This housing straps to the right thigh and turns about the hip of an exoskeleton, 200 a year. From the hip axis and a middle plane, it needs a seat for a 21 × 5 mm bearing 9 to 14 mm inward, and must hold a 25 mm spring pack 16 mm behind the axis, from 63 to 209 mm down, which pushes up with 1,100 N while its cords run up to a pulley. A 10 mm thigh rod enters from below, 8 mm ahead and 7.5 mm inward, adjustable by 30 mm on two M4 screws 198 and 213 mm down. A bearing plate lies 10 mm outward, a cover closes the outside, a strap plate screws on inside, 44 mm down, and a 4 mm stop pin sits 11 mm ahead of the axis and 13 mm below it. Bending reaches 18 N m, and the spring pack must go in from the side.

Everything but the thigh rod's bore opens to one side or the other, so the housing can be milled from both sides of a 6061 block and drilled from below.

Its main body is only the inner 15 mm of a 30 mm square stem; the cover completes the other half. The spring lies in a half-round trough 26 mm across, with 2 mm of wall behind it, or 1.5 mm under three shallow grooves. At 18 N m this section, about 1,500 mm³, sees some 12 MPa. The trough's squared ends leave only about 980 mm³, which sees 18 MPa, still far below the 276 MPa at which 6061-T6 yields.

Above the trough a solid bulkhead takes the 1,100 N. A 6 mm slot through it, open outward, lets the cords be laid in with the spring pack. The bulkhead rises to 10 mm outward, where two M3 screws hold the bearing plate and two dowels carry its load.

The bearing seat keeps a 1 mm lip on its inner side. Above the sloping top only this thin cheek remains, so the hub has room to turn, and at the back a horn that keeps fingers from where the cords run onto the pulley. A lug on the front holds the thigh rod in a 10.1 mm bore. The stop pin's hole is reamed for a press fit.

The model, in CadQuery:

```python
"""Right chamber."""

import math
import cadquery as cq

PITCH = 15
PLAY = 0.1
LEAD = 0.4
PRESS = 0.02
HUB_R, HALF = 21, 15  # discs and cheeks; half the section of the thigh housing
INNER_CHEEK, OUTER_CHEEK = (-HALF, -9), (10, 12.5)
ROPE_R = 16
BEARING_D = 21
BEARING_W = 5
CHEEK_LIP = 18.5
STOP_R = 17
STOP_AT = 220
STOP_D = 4
EDGE, CORNER = 0.8, 4.5  # chamfer of the housing; inside corners of milled outlines
CHAMBER_TOP, CHAMBER_END, CHAMBER_BORE = (-38, -20), -225, 26  # top at the front and at the back
HORN = ((19.5, -11), (25.5, -15))  # keeps fingers from where the rope runs onto the pulley; its top falls away from a boss on the hub
BULKHEAD, BULKHEAD_STEP, BULKHEAD_HALF = (-52, -63), 6, 12.5  # ends of its high and its low step
WELL_END, WELL_L, WELL_CORNER, ROPE_SLOT = -212, 10, 3.5, 6
CHEEK_SCREW_Z, CHEEK_TAP, DOWEL_Z, DOWEL_D, DOWEL_L = (-39, -36), 9.5, (-47, -22), 4, 10  # in front of the rope and behind it
EAR_SCREW_Z, EAR_SCREW_Y, EAR_TAP = -44, 7, 11
COVER_SCREW_Z, COVER_SCREW_Y = (-57, -218.5), 7.5
GROOVES, GROOVE_D, GROOVE_DEEP = (-80, -88, -96), 3, 0.5
LUG_TOP, LUG_L, LUG_Y, LUG_SCREWS = -161, 17, -8, (-198, -198 - PITCH)
ROD_D = 10
CLEAR, CORE = {3: 3.4, 4: 4.5}, {3: 2.5, 4: 3.3}  # clearance holes and tap drills


def polar(radius, angle, side=0):
    """(y, z) of a point on a ray from the hip axis, or so far to the side of it."""
    a = math.radians(angle)
    return radius * math.sin(a) + side * math.cos(a), radius * math.cos(a) - side * math.sin(a)


def side_plane(x):
    """Workplane of the hip unit: y and z as seen from outside."""
    return cq.Workplane("YZ", origin=(x, 0, 0))


def corner_at(part, *points):
    """The edges along x nearest to the (y, z) points."""
    edges = part.edges("|X")
    return part.newObject([edges.edges(cq.selectors.NearestToPointSelector((0, *p))).val() for p in points])


def along_x(d, start, end, *points):
    """Cylinders along x, to be cut as holes."""
    return side_plane(start).pushPoints(points).circle(d / 2).extrude(end - start)


def tapped(d, start, depth, *points):
    """Blind threads along x, with their tap drill half a diameter deeper."""
    deeper = depth + math.copysign(d / 2, depth)
    return along_x(d, start, start + depth, *points).union(along_x(CORE[d], start, start + deeper, *points))


def p_outline(x, half, end):
    """The hub's circle with the stem of the thigh housing behind it, open at the front of the stem."""
    front, back = ROPE_R - half, ROPE_R + half
    shoulder = math.hypot(back, CHAMBER_TOP[1])
    tangent = math.degrees(math.atan2(back, CHAMBER_TOP[1]) - math.acos(HUB_R / shoulder))
    # rounding of the shoulder
    side = (back - HUB_R) / math.cos(math.radians(tangent))
    round_z = polar(0, tangent, side)[1]
    # inside corner between hub and stem
    corner = CORNER + 1.5
    corner_y = front - corner
    corner_z = -math.sqrt((HUB_R + corner) ** 2 - corner_y**2)
    k = HUB_R / (HUB_R + corner)
    return (
        side_plane(x)
        .moveTo(back, end)
        .lineTo(back, round_z)
        .tangentArcPoint(polar(HUB_R, tangent, side), relative=False)
        .lineTo(*polar(HUB_R, tangent))
        .tangentArcPoint((corner_y * k, corner_z * k), relative=False)
        .tangentArcPoint((front, corner_z), relative=False)
    )


EAR_SCREWS = [(ROPE_R + side * EAR_SCREW_Y, EAR_SCREW_Z) for side in (-1, 1)]
CHEEK_SCREWS, DOWELS = ([(ROPE_R + side * COVER_SCREW_Y, z) for side, z in zip((-1, 1), heights)] for heights in (CHEEK_SCREW_Z, DOWEL_Z))
DOWEL_X = OUTER_CHEEK[1] - DOWEL_L
COVER_SCREWS = [(ROPE_R + side * COVER_SCREW_Y, z) for z in COVER_SCREW_Z for side in (-1, 1)]
STOP_PIN = polar(STOP_R, STOP_AT)
BEARING_X = INNER_CHEEK[1] - BEARING_W  # inner face of the bearing
WELLS = (BULKHEAD[1] - WELL_L / 2, WELL_END + WELL_L / 2)


def above_chamber():
    """What lies above the sloping top of the housing and its horn."""
    (front_z, back_z), (tip, heel) = CHAMBER_TOP, HORN
    front_y = ROPE_R - HALF
    root = (tip[0], front_z + (back_z - front_z) * (tip[0] - front_y) / (2 * HALF))
    ends = (front_y - 2 * HALF, 2 * front_z - back_z), (3 * heel[0] - 2 * tip[0], 3 * heel[1] - 2 * tip[1])
    above = (
        side_plane(INNER_CHEEK[1])
        .polyline([ends[0], root, tip, ends[1], (ends[1][0], 2 * HUB_R), (ends[0][0], 2 * HUB_R)])
        .close()
        .extrude(2 * HALF)
    )
    above = corner_at(above, root).fillet(CORNER)
    return corner_at(above, tip).fillet(2)


def make_left_chamber():
    front, back = ROPE_R - HALF, ROPE_R + HALF
    chamber = (
        p_outline(-HALF, HALF, CHAMBER_END)
        .lineTo(front, LUG_TOP)
        .lineTo(front - LUG_L, LUG_TOP)
        .lineTo(front - LUG_L, CHAMBER_END)
        .close()
        .extrude(HALF)
    )
    chamber = corner_at(chamber, (front, LUG_TOP)).fillet(CORNER)
    chamber = corner_at(chamber, (front - LUG_L, LUG_TOP), (front - LUG_L, CHAMBER_END), (back, CHAMBER_END)).fillet(2)
    chamber = chamber.faces("<X").edges().chamfer(EDGE)

    for top, end in zip((OUTER_CHEEK[0], BULKHEAD_STEP), BULKHEAD):  # bulkhead that takes the spring, the outer cheek and the cover
        step = p_outline(0, BULKHEAD_HALF, end).lineTo(ROPE_R - BULKHEAD_HALF, end).close().extrude(top)
        chamber = chamber.union(step)
    chamber = chamber.cut(above_chamber())

    # trough for the spring
    trough = cq.Workplane("XY", origin=(0, ROPE_R, WELLS[1])).circle(CHAMBER_BORE / 2).extrude(WELLS[0] - WELLS[1])
    chamber = chamber.cut(trough)
    # run-outs of the trough
    run_outs = (
        side_plane(0)
        .pushPoints([(ROPE_R, z) for z in WELLS])
        .rect(CHAMBER_BORE, WELL_L)
        .extrude(-CHAMBER_BORE / 2)
        .edges("|X")
        .fillet(WELL_CORNER)
    )
    chamber = chamber.cut(run_outs)
    # the rope is laid in from the side
    slot = cq.Workplane("XY", origin=(-ROPE_SLOT / 2, ROPE_R, BULKHEAD[1])).box(
        HALF, ROPE_SLOT, -BULKHEAD[1], centered=(False, True, False)
    )
    chamber = chamber.cut(slot)

    # the three grooves round the housing, on its outer face and on its front and back
    reach = HALF + GROOVE_D / 2 - GROOVE_DEEP
    across = (
        cq.Workplane("XZ", origin=(0, ROPE_R, 0))
        .pushPoints([(-reach, z) for z in GROOVES])
        .circle(GROOVE_D / 2)
        .extrude(1.5 * HALF, both=True)
    )
    sides = [(ROPE_R + side * reach, z) for z in GROOVES for side in (-1, 1)]
    chamber = chamber.cut(across).cut(along_x(GROOVE_D, -1.5 * HALF, 1.5 * HALF, *sides))

    rod = (
        cq.Workplane("XY", origin=(-HALF / 2, LUG_Y, CHAMBER_END - 1))
        .circle((ROD_D + PLAY) / 2)
        .extrude(LUG_TOP - CHAMBER_END + 2)
    )
    chamber = chamber.cut(rod)

    chamber = chamber.cut(along_x(BEARING_D, BEARING_X, INNER_CHEEK[1], (0, 0)))  # H7 seat of a 6801
    chamber = (
        chamber.edges("%CIRCLE")
        .edges(cq.selectors.NearestToPointSelector((INNER_CHEEK[1], 0, 0)))
        .chamfer(LEAD)
    )
    return (
        chamber.cut(along_x(CHEEK_LIP, *INNER_CHEEK, (0, 0)))
        .cut(along_x(STOP_D - PRESS, *INNER_CHEEK, STOP_PIN))
        .cut(tapped(4, -HALF, EAR_TAP, *EAR_SCREWS))
        .cut(tapped(3, OUTER_CHEEK[0], -CHEEK_TAP, *CHEEK_SCREWS))
        .cut(along_x(DOWEL_D - PRESS, DOWEL_X - 0.8, HALF, *DOWELS))  # the dowels take the cheek's load
        .cut(along_x(DOWEL_D - 0.2, DOWEL_X - 1.5, HALF, *DOWELS))
        .cut(along_x(CLEAR[3], -HALF, HALF, *COVER_SCREWS))
        .cut(along_x(CLEAR[4], -HALF, -HALF / 2, *[(LUG_Y, z) for z in LUG_SCREWS]))
    )


piece = make_left_chamber()

result = piece.mirror("YZ")
```
